We need something to stop the battery rattling in its bay. The pack weighs 210 g and measures 70 by 37.4 mm in plan. Its underside is flat for 19 mm across the short way, then curves up at a radius of 9.2 mm. When the bay's cover is screwed on, its flat inner face lies 1.0 mm below the pack. The bay is 72 by 39.4 mm, centred on the pack. The cover comes off when the battery is changed, and the part should stay with it. Indoor temperatures, some dust. One per robot, 50,000 a year.

The gap is 1.0 mm and will vary with two mouldings and the pack's wrapping, so the part must be soft. I take 1.5 mm foam, squeezed by a third. It presses the pack against the roof of its bay and still touches if the gap grows a little.

A pad of 60 by 28 mm stays almost 6 mm clear of the bay's edges, so it need not be placed exactly. The pack's curve leaves about 25 mm of that width in contact. The pack's weight then spreads to 2.1 N / (60 × 25 mm²) = 1.4 kPa.

Flat foam is cut on a steel-rule die; 3 mm corner radii keep the corners from peeling. It is glued to the cover and comes away with it.

The model, in build123d:

```python
"""Battery pad."""

from build123d import *

DRAFT = 0.6


def upward(face):
    return face if face.normal_at().Z > 0 else -face


def poly(*corners):
    """A polygon; a corner's third number rounds it."""
    face = upward(Face(Wire.make_polygon([c[:2] for c in corners])))
    for x, y, r in (c for c in corners if len(c) > 2 and c[2]):
        face = face.fillet_2d(r, [face.vertices().sort_by_distance((x, y, 0))[0]])
    return upward(face)


def rect(x0, x1, y0, y1, r=0):
    return poly((x0, y0, r), (x1, y0, r), (x1, y1, r), (x0, y1, r))


def pad(w, h, at=(0, 0), r=0):
    return rect(at[0] - w / 2, at[0] + w / 2, at[1] - h / 2, at[1] + h / 2, r)


def boss(sketch, start, end, draft=DRAFT, on=Plane.XY, mode=Mode.ADD):
    """Extrudes a sketch from one level to another; the draft narrows it on the way."""
    faces = [on.offset(start).location * upward(f) for s in (sketch if isinstance(sketch, list) else [sketch]) for f in s.faces()]
    if not draft:
        return extrude(faces, end - start, mode=mode)
    neutral = Plane(on.offset(start).origin, z_dir=on.z_dir * (end - start))
    solids = extrude(faces, end - start, mode=Mode.PRIVATE).solids()
    solids = [s.draft([f for f in s.faces() if abs(f.normal_at().dot(on.z_dir)) < 0.5], neutral, draft) for s in solids]
    if mode != Mode.PRIVATE:
        add(solids, mode=mode)
    return Part(solids)


with BuildPart() as part:
    boss(pad(60, 28, r=3), 0, 1.5, 0)

result = part.part
```
